- Turns the rotation of a lead screw into 15 mm of lift for a capacitor's moving electrodes, and gives a solid stop at each end.
- Datum: the floor of the fixed guide tube, the lower stop. It is flat from 20 to 23 mm in diameter.
- Upper stop: the underside of a ledge at 30 mm, flat from 19.5 to 23 mm in diameter. The bore between the stops is 23 mm.
- Screw: stainless steel, Tr8×1.5, greased.
- Driven part: a bronze tube of 19.94 mm, which cannot turn. At the lower stop its end stands at 1.5 mm. It has three M2.5 threads, 7 mm deep, on a 14.2 mm circle.
- Load: 300 N, always downward. A stall on a stop at full motor torque adds about 970 N from the screw.
- Life: a million strokes of ten turns, at 300 rpm.
- In air, near terminals at 110 °C.
- 2,000 needed each year.

Tin bronze CuSn12 wears well on a greased stainless screw, so the nut is turned from it.

The stops are 30 mm apart and the travel is 15 mm, so the nut is 15 mm long and its two end faces are the stops. The lower one bears on about 83 mm², so a full stall gives (970 + 300) / 83 = 15 MPa. The 22.5 mm outside clears the bore by 0.25 mm a side.

The thread is 10.5 mm long, seven turns. At 300 N its flanks see 300 / (7 × π × 7.25 × 0.75) = 2.5 MPa. Wear over a million strokes is still to be tested. The load never reverses, so one plain nut has no lost motion.

A 20 mm skirt, 1.5 mm deep, centres the nut on the tube. Three 2.7 mm holes take the M2.5 screws. Their 2.5 mm heads sit in a recess 3 mm deep, so the rim meets the ledge before they do.

The part in FreeCAD (millimetres):

```python
"""Drive nut."""

import math

import FreeCAD as App
import Part
from FreeCAD import Vector

M2_5_CLEAR = 2.7
GUIDE_D = 20
SCREW_D = 8
NUT_D, NUT_SKIRT, NUT_THREAD, NUT_RIM = 22.5, 1.5, 10.5, 3
NUT_PCD = 14.2
NUT_SCREWS = 3
NUT_L = NUT_SKIRT + NUT_THREAD + NUT_RIM


def boss(d, z0, z1, x=0, y=0):
    """A round feature between two heights."""
    return Part.makeCylinder(d / 2, z1 - z0, Vector(x, y, z0))


nut = boss(NUT_D, 0, NUT_L)
nut = nut.cut(boss(GUIDE_D, 0, NUT_SKIRT))  # centres it on the sliding tube
nut = nut.cut(boss(GUIDE_D, NUT_L - NUT_RIM, NUT_L))
nut = nut.cut(boss(SCREW_D, 0, NUT_L))
for i in range(NUT_SCREWS):
    a = 2 * math.pi * i / NUT_SCREWS
    x, y = NUT_PCD / 2 * math.cos(a), NUT_PCD / 2 * math.sin(a)
    nut = nut.cut(boss(M2_5_CLEAR, 0, NUT_L, x, y))

result = nut
Part.show(result)
```
